Tow ropes twist, so each end of our pipe probe has a swivel. This part is the bearing between its jaw, which turns, and the fixed journal. 80 a year, two on each probe.

All distances are from the jaw's end face nearest the probe. The jaw has a 14 mm bore to 13 mm, then a 15.5 mm counterbore. The stainless journal is 11.95 mm in diameter and ends at 14.6 mm, where a fixed steel washer of 15 mm diameter is screwed to it. The jaw must pull against that washer through this part, and turn freely.

The rope acts at 34 mm: 1,500 N straight, or 1,410 N along with 513 N sideways. Turning is slow and occasional, in dirty water, and nobody will grease it.

The bearing takes thrust and side load together, so one flanged bush does both. The flange is 15.2 mm across and 1.5 mm thick, and sits in the jaw's counterbore. It ends at 14.5 mm, which leaves 0.1 mm before the washer so that the jaw turns freely when slack. Under full pull the ring from 12 to 15 mm carries 1,500 / 63 = 24 MPa.

The side load acts well beyond the bush and tilts it. Over its 13 mm length the edge pressure comes to about 45 MPa. Phosphor bronze bears that at slow, occasional turning, and it runs on stainless steel in water without seizing. A plastic bush with a 1 mm wall would creep sooner.

The outside is 14.03 mm, a light press in the jaw. The bore is made 12.03 mm because pressing closes it slightly. The bush is turned complete from bar.

The model, in CadQuery:

```python
"""Swivel bush."""

import cadquery as cq

REAMED_OVER = 0.03                          # the bore of a bush that its press closes again
JAW_BORE = 14
JAW_SEAT = 13
JOURNAL_D = 12
THRUST_D = 15.2
THRUST_T = 1.5
PRESS = 0.03                                # a pressed metal shank's interference

THRUST_BORE = JOURNAL_D + REAMED_OVER

result = (
    cq.Workplane("XY")
    .circle((JAW_BORE + PRESS) / 2)
    .extrude(JAW_SEAT)
    .faces(">Z")
    .workplane()
    .circle(THRUST_D / 2)
    .extrude(THRUST_T)
    .faces(">Z")
    .workplane()
    .hole(THRUST_BORE)
    .faces("<Z")
    .edges()
    .chamfer(0.3)
)
```
